A small toy cart needs 80,000 side walls a year, two per cart and interchangeable. Measured from the axle centre, each wall carries a 2.02 mm axle at zero and, 20.76 mm above it, a 1.52 mm spindle that must stay free to rise and sink on the wheel rims without wedging, and that can push up with 26 N when its string is jerked. It also holds a shaft strip, 3 mm deep and 0.8 mm thick, flat on its inner face at 14.8 mm height, with notches 2.8 mm wide and 0.5 mm deep in its lower edge 18.3 mm fore and aft; two end walls 26.3 mm fore and aft, notched over the strip to hold it down, each with tabs of 3.2 × 0.3 mm at heights of 19.7 and 38.5 mm; and an arched roof that meets the wall at 43.5 mm, sloping at 28°, with slots of 4.2 × 1 mm at 19.5 mm fore and aft. Knocks on the 40 mm wheels reach it through the axle.

The wall has to locate six neighbours, so I make it one stamping of 0.5 mm DC01 that does the fastening too.

- **Bearings:** the lower edge runs down to a bracket with a pierced 2.22 mm axle hole. The spindle gets an upright slot, 1.72 mm wide, with 0.5 mm free below and 0.8 mm above; its straight flanks cannot wedge. At 26 N the slot bears 26 / (1.52 × 0.5) = 34 N/mm².
- **Shaft:** two clasps, 2.6 mm wide, are lanced from the wall and hook under the strip's notches, which fixes it lengthwise; the end walls keep it down on them.
- **End walls:** four slots of 3.8 × 0.6 mm take their tabs.
- **Roof:** two tabs at the eave pass through it and bend inward over it.

The outline is symmetrical fore and aft, so one die makes both sides. Between axle and spindle there is an octagonal opening, 10.4 mm across. Tab ends are rounded for small fingers.

CAD program (build123d, mm):

```python
"""Side wall. Tabs at the eave hold the roof; two lanced clasps carry the shaft."""

import math
from build123d import *

TIN = 0.3  # roof and end walls
SIDE_T = 0.5  # side walls: their brackets bear a knock on the wheel
SIDE_FOLD_R = SIDE_T / 2
TAB_GAP = 0.03  # under a tab that is bent down
WHEEL_BORE = 2
PULLEY_BORE = 1.5
PRESS = 0.02
AXLE_D = WHEEL_BORE + PRESS
SPINDLE_D = PULLEY_BORE + PRESS
PLAY = 0.2  # of a wire in a pierced hole
WHEEL_D = 40
CART_L, CART_W, CORNER_R = 56, 35, 0.6
EAVE = 43.5
ROOF_RISE = 4.4
SILL = [(28, 12), (22, 10.4), (15.5, 7), (3.8, -2)]  # lower edge of a side, from its end to the bracket's tip
WINDOW, WINDOW_AT, WINDOW_R = 10.4, 13, 1.5  # octagon, across flats
SPINDLE_AT = (WHEEL_D + SPINDLE_D) / 2
SLOT_BELOW, SLOT_ABOVE = 0.5, 0.8  # free under and over the spindle
END_AT = 26.3
TAB_W, TAB_L, TAB_SLOT = 3.2, 1.9, (3.8, 0.6)
END_TABS = (19.7, 38.5)
ROOF_TABS = 19.5
CLASP_AT, CLASP_W, CLASP_UP, CLASP_CUT, CLASP_GAP = 18.3, 2.6, 1.1, 0.55, 0.1
ROOF_R = ((CART_W / 2) ** 2 + ROOF_RISE ** 2) / (2 * ROOF_RISE)
EAVE_ANGLE = math.degrees(math.asin(CART_W / 2 / ROOF_R))
SHAFT_T = 0.8
SHAFT_H = 3
SHAFT_AT = 14.8
NOTCH = 0.5


def tab(root, width, runs, thickness=TIN):
    """A round-ended tab that leaves root along its z. runs: (straight length, bend after it toward root's y[, its middle radius])."""
    with BuildPart() as strip:
        for length, angle, *radius in runs:
            with BuildSketch(root):
                Rectangle(width, thickness)
            extrude(amount=length)
            root = root.offset(length)
            if angle:
                way = math.copysign(1, angle)
                hinge = Axis(root.origin + root.y_dir * way * max([thickness, *radius]), root.x_dir * -way)
                with BuildSketch(root):
                    Rectangle(width, thickness)
                revolve(axis=hinge, revolution_arc=abs(angle))
                root = Plane(Face.make_rect(width, thickness, root).rotate(hinge, abs(angle)).center(), root.x_dir, root.z_dir.rotate(hinge, abs(angle)))
        tip = [e for e in strip.edges() if abs(e.length - thickness) < 1e-4 and abs((e.center() - root.origin).dot(root.z_dir)) < 1e-4]
        fillet(tip, tab_corner(width, length))
    return strip.part


def tab_corner(width, length):
    return min(width / 3, 0.8 * length)


def developed(runs, thickness=TIN):
    return sum(length + math.radians(abs(angle)) * max([thickness, *radius]) for length, angle, *radius in runs)


def unbent(runs, thickness=TIN):
    """The same tab before its last bend is made."""
    return [*runs[:-2], (developed(runs[-2:], thickness), 0)]


ROOF_TAB = [(0.55, 90 - EAVE_ANGLE + 1), (TAB_L, 0)]
CLASP = [(0.1, 90), (SHAFT_T + TAB_GAP - 2 * SIDE_FOLD_R, 90), (CLASP_UP, 0)]
CLASP_ROOT = SHAFT_AT - SHAFT_H / 2 + NOTCH - CLASP_GAP + SIDE_FOLD_R + CLASP[0][0]
CLASP_L = developed(CLASP, SIDE_T)


def octagon():
    with BuildSketch() as opening:
        with Locations((0, WINDOW_AT)):
            RegularPolygon(WINDOW / 2, 8, major_radius=False, rotation=22.5)
        fillet(opening.vertices(), WINDOW_R)
    return opening.sketch


def side_plate():
    with BuildSketch() as plate:
        half = [(CART_L / 2, EAVE), *SILL]
        Polygon(*[(-u, w) for u, w in half], *half[::-1], align=None)
        fillet(plate.vertices(), CORNER_R)
        Circle((AXLE_D + PLAY) / 2, mode=Mode.SUBTRACT)
        add(octagon(), mode=Mode.SUBTRACT)
        with Locations((0, SPINDLE_AT + (SLOT_ABOVE - SLOT_BELOW) / 2)):
            SlotOverall(SPINDLE_D + SLOT_BELOW + SLOT_ABOVE, SPINDLE_D + PLAY, rotation=90, mode=Mode.SUBTRACT)
        with Locations(*[(end * END_AT, w) for end in (-1, 1) for w in END_TABS]):
            SlotOverall(*TAB_SLOT, rotation=90, mode=Mode.SUBTRACT)
        with Locations(*[(end * CLASP_AT, CLASP_ROOT - (CLASP_L + CLASP_CUT) / 2) for end in (-1, 1)]):
            add(clasp_window(), mode=Mode.SUBTRACT)
    return plate.sketch


def clasp_window():
    with BuildSketch() as window:
        Rectangle(CLASP_W + 2 * CLASP_CUT, CLASP_L + CLASP_CUT)
        fillet(window.vertices().group_by(Axis.Y)[0], tab_corner(CLASP_W, CLASP_UP) + CLASP_CUT)
    return window.sketch


fitted = True

with BuildPart() as wall:
    extrude(side_plate(), SIDE_T, dir=(0, 0, 1))
    roof_tab, clasp = (runs if fitted else unbent(runs, SIDE_T) for runs in (ROOF_TAB, CLASP))
    for end in (-1, 1):
        add(tab(Plane((end * ROOF_TABS, EAVE, SIDE_T / 2), (1, 0, 0), (0, 1, 0)), TAB_W, roof_tab, SIDE_T))
        add(tab(Plane((end * CLASP_AT, CLASP_ROOT, SIDE_T / 2), (-1, 0, 0), (0, -1, 0)), CLASP_W, clasp, SIDE_T))

result = wall.part
```
